Under the hinged cover of a busway switch unit, a small sliding catch keeps the cover shut while the switch is on. This part hangs that catch from the cover.

Datum: the axis of the first stud on the bracket's front face, with x along the catch's travel, y towards the cover and z out of the face.

- The steel cover's flat underside is at y 22.5.
- The catch, 2 mm thick, slides 7 mm along the front face on two studs at x 0 and -22, y 0. Their tails are 4 mm in diameter.
- A return spring pulls with about 4 N on a post at x 3, y 11, with a 3 mm tail.
- Someone forcing the cover with 100 N at its free edge, 290 mm from the hinge, loads the catch 137 mm from the hinge: 212 N away from the cover, at x 16.5. The studs then carry 371 N and 159 N in opposite directions.

Indoor use. Quantity: 3,000 a year.

The catch slides in a plane square to the cover, so the bracket is an angle: one face for the studs and one against the cover. It is laser cut from 2 mm DC01 and folded once. The same steel as the cover lets the two be spot welded and powder coated together.

The stud face is 43 mm long, from x -29 to 14, and backs the catch beyond both studs. The upper flange reaches 22 mm behind the front face, which leaves about 18 mm flat for the welds.

That flange is the weakest place, because the load hangs in front of it. With spot welds alone, along its middle and about 14 mm from the catch, the stress averages 212 x 14 / (43 x 2² / 6) = 104 MPa. The load also hangs beyond one end, 24 mm from the flange's middle. Spread in a straight line, the stress at that end is 104 x (1 + 6 x 24 / 43) = 452 MPa. DC01 yields at 140 to 280 MPa, so that end yields, and spot welds alone are not enough. A MIG weld therefore fills the groove between the bracket's bend and the cover, along all 43 mm. It is laid after the spot welds and before coating. This holds the flange about 4 mm from the catch and lowers the stress to 452 x 4 / 14 = 129 MPa, only just under the lowest yield: to be tested. At the more heavily loaded stud, the bearing stress is 371 / (4 x 2) = 46 MPa.

The holes are 4.3 mm for the studs and 3.3 mm for the post, so the tails still enter after coating.

The model, in OpenSCAD:

```openscad
// Catch bracket. Spot welds hold its flange to the cover, and a MIG weld fills the groove along its bend.

$fn = 96;

SKIN = 1.5;  // enclosure sheet
PLATE = 2;   // mechanism sheet
TOP = 170;
RIM = TOP - SKIN;
PLAY = 0.2;
STUD_HOLE = 4.1;
POST_HOLE = 3.1;
CATCH_AT = [-9.5, 78, 146];
CATCH_STUDS = [0, -22];
CATCH_ANCHOR = [3, 11];

roof = RIM - CATCH_AT[2] - PLATE / 2;  // y of the middle of the flange against the cover
length = 43;
front = -8;
drop = -22;
eps = 0.1;

function arc(centre, r, from, to, steps = $fn / 4) =
    [for (i = [0:steps])
        let (a = from + (to - from) * i / steps)
        centre + r * [cos(a), sin(a)]];

// Section of sheet t thick, bent back (to -z) at the cover; r is the inner radius.
module bent(t, r) {
    centre = [roof - t / 2 - r, -t - r];
    polygon(concat(
        [[front, 0]],
        arc(centre, r + t, 90, 0),
        [[roof + t / 2, drop], [roof - t / 2, drop]],
        arc(centre, r, 0, 90),
        [[front, -t]]
    ));
}

module hole(d) {
    translate([0, 0, -PLATE - eps])
        cylinder(d = d, h = PLATE + 2 * eps);
}

difference() {
    translate([-29, 0, 0])
        rotate([90, 0, 90])
            linear_extrude(length)
                bent(PLATE, PLATE);

    for (u = CATCH_STUDS)
        translate([u, 0, 0])
            hole(STUD_HOLE + PLAY);

    translate(CATCH_ANCHOR)
        hole(POST_HOLE + PLAY);
}
```
